Enamelled 0.355 mm wire is wound by needle straight onto a stator, and this part must keep it off the steel and hold the end turns; one goes into each end of the 29 mm stack, 20,000 a year, in class B heat. The stack has eight poles 4.4 mm wide, with slots from 14 to 18.5 mm off the axis and 1.3 mm mouths, and a 25 mm rotor turns inside. End turns build up 2.4 mm high, and above them, at one end of the stack, lies a 0.8 mm board with four 1.3 mm holes on a 36.6 mm circle, 22.5 degrees above and below the horizontal; the housing leaves an octagon of 38.6 mm, 6.5 mm deep.

Eight thin liners on one flange, 20,000 times a year, is a moulding. I use PA6 in a heat-stabilised grade: it fills thin walls and is tough enough to push into the slots.

Each liner reaches 14 mm into the stack, so the pair leaves 1 mm in the middle. The walls are 0.88 mm at the flange and, with 0.5 degrees of draft on both faces, a little over 0.6 mm at the tip. They take copper space, which is the price of filling the mould. A slit in line with each slot's mouth lets the needle pass.

The flange is 0.8 mm thick, with a 26.8 mm bore that clears the rotor. An octagonal wall outside and eight lips inside, up to 4.4 mm from the steel, keep the end turns in place.

Eight posts of the same height carry the board above the wire. Four have 1.2 mm pegs for its holes. Each post is 2.5 mm thick at the foot and joins a corner of the outer wall up to the top. At 2.2 mm it would run into the corner only at its foot; the draft would part them higher up and leave a pocket about 3 mm deep and at most 0.1 mm wide, too thin for mould steel to form.

CAD program (FreeCAD, mm):

```python
"""Insulator. Z = 0 lies on the stack's end; the slot liners reach into it."""

import math

import FreeCAD as App
import Part
from FreeCAD import Vector

POLES = 8
POLE_W = 4.4
SLOT_FLOOR, YOKE_INSIDE, SLOT_MOUTH, SLOT_CORNER = 14.0, 18.5, 1.3, 0.3
LINER_T, LINER_L, LINER_DRAFT = 0.88, 14.0, 0.5
FLANGE_T, FLANGE_BORE, FLANGE_W = 0.8, 26.8, 37.6
FENCE_T, FENCE_H, FENCE_DRAFT = 0.9, 4.4, 1.0  # outer wall and inner lips that hold the end turns
LIP_INSIDE, LIP_W = 13.6, 6.2
POST_D, PEG_D, PEG_H, PEG_CIRCLE = 2.5, 1.2, 0.9, 36.6  # the posts fill the outer wall's corners up to the top, in spite of the draft
POLE_ANGLE = 360 / POLES


def polar(radius, angle):
    return radius * math.cos(math.radians(angle)), radius * math.sin(math.radians(angle))


def ring_of(diameter, count, start=0.0):
    return [polar(diameter / 2, start + k * 360 / count) for k in range(count)]


POST_SPOTS = ring_of(PEG_CIRCLE, POLES, POLE_ANGLE / 2)
PEG_SPOTS = [(x, y) for x, y in POST_SPOTS if abs(x) > abs(y)]


def polygon(corners, z):
    points = [Vector(x, y, z) for x, y in corners]
    return Part.makePolygon(points + points[:1])


def octagon(width, z):
    """An octagon by its width across flats."""
    across_corners = width / math.cos(math.radians(POLE_ANGLE / 2))
    return polygon(ring_of(across_corners, POLES, POLE_ANGLE / 2), z)


def rectangle(x, length, width, z):
    """A rectangle centred on the X axis at x."""
    a, b = length / 2, width / 2
    return polygon([(x - a, -b), (x + a, -b), (x + a, b), (x - a, b)], z)


def loft(start, end):
    return Part.makeLoft([start, end], True, True)


def around(shape, start=0.0):
    """One copy per pole, turned about Z."""
    return [shape.rotated(Vector(0, 0, 0), Vector(0, 0, 1), start + k * POLE_ANGLE) for k in range(POLES)]


def slot_corners(inset=0.0):
    """A winding slot that lies about +X, between two poles, or its lining's face."""
    half = math.radians(POLE_ANGLE / 2)
    floor, side, yoke = SLOT_FLOOR + inset, POLE_W / 2 + inset, YOKE_INSIDE - inset
    at_floor = (floor, (floor * math.sin(half) - side) / math.cos(half))
    at_yoke = (yoke * math.cos(half) + side * math.sin(half), yoke * math.sin(half) - side * math.cos(half))
    return [(at_floor[0], -at_floor[1]), (at_yoke[0], -at_yoke[1]), (yoke / math.cos(half), 0), at_yoke, at_floor]


def slot_wire(inset, z):
    """The slot's outline with rounded corners."""
    corners = [Vector(x, y, z) for x, y in slot_corners(inset)]
    arcs = []
    for k, corner in enumerate(corners):
        back = (corners[k - 1] - corner).normalize()
        ahead = (corners[(k + 1) % len(corners)] - corner).normalize()
        half = back.getAngle(ahead) / 2
        tangent = SLOT_CORNER / math.tan(half)
        middle = (back + ahead).normalize() * (SLOT_CORNER / math.sin(half) - SLOT_CORNER)
        arcs.append((corner + back * tangent, corner + middle, corner + ahead * tangent))
    edges = []
    for k, arc in enumerate(arcs):
        edges.append(Part.Arc(*arc).toShape())
        edges.append(Part.LineSegment(arc[2], arcs[(k + 1) % len(arcs)][0]).toShape())
    return Part.Wire(edges)


def slot_prisms(inset, start, end, grow=0.0):
    """All eight slots between two heights; their faces lie inset further in, and grow more at the end."""
    return around(loft(slot_wire(inset, start), slot_wire(inset + grow, end)), POLE_ANGLE / 2)


lean, high = LINER_L * math.tan(math.radians(LINER_DRAFT)), FENCE_H - FLANGE_T
fence_lean = high * math.tan(math.radians(FENCE_DRAFT))
fence_inside = FLANGE_W - 2 * FENCE_T
fence = loft(octagon(FLANGE_W, FLANGE_T), octagon(FLANGE_W - 2 * fence_lean, FENCE_H))
fence = fence.cut(loft(octagon(fence_inside, FLANGE_T), octagon(fence_inside + 2 * fence_lean, FENCE_H)))

part = Part.Face(octagon(FLANGE_W, 0)).extrude(Vector(0, 0, FLANGE_T))
part = part.cut(Part.makeCylinder(FLANGE_BORE / 2, FLANGE_T))
part = part.fuse(slot_prisms(0, 0, -LINER_L, lean)).removeSplitter()
part = part.cut(slot_prisms(LINER_T, 0, -LINER_L, -lean))
part = part.cut(slot_prisms(LINER_T, 0, FLANGE_T))

# the winding needle's way
mouth_lean = (FLANGE_T + LINER_L) * math.tan(math.radians(LINER_DRAFT))
mouth = loft(
    rectangle(SLOT_FLOOR, 4 * LINER_T, SLOT_MOUTH, FLANGE_T),
    rectangle(SLOT_FLOOR, 4 * LINER_T + 2 * mouth_lean, SLOT_MOUTH + 2 * mouth_lean, -LINER_L),
)
part = part.cut(around(mouth, POLE_ANGLE / 2))

# lips inside the end turns, and posts for the board
lip = loft(
    rectangle(LIP_INSIDE + FENCE_T / 2, FENCE_T, LIP_W, FLANGE_T),
    rectangle(LIP_INSIDE + FENCE_T / 2, FENCE_T - 2 * fence_lean, LIP_W - 2 * fence_lean, FENCE_H),
)
posts = [Part.makeCone(POST_D / 2, POST_D / 2 - fence_lean, high, Vector(x, y, FLANGE_T)) for x, y in POST_SPOTS]
pegs = [Part.makeCylinder(PEG_D / 2, PEG_H, Vector(x, y, FENCE_H)) for x, y in PEG_SPOTS]
part = part.fuse([fence] + around(lip) + posts).removeSplitter()
part = part.fuse(pegs).removeSplitter()

result = part
Part.show(result)
```
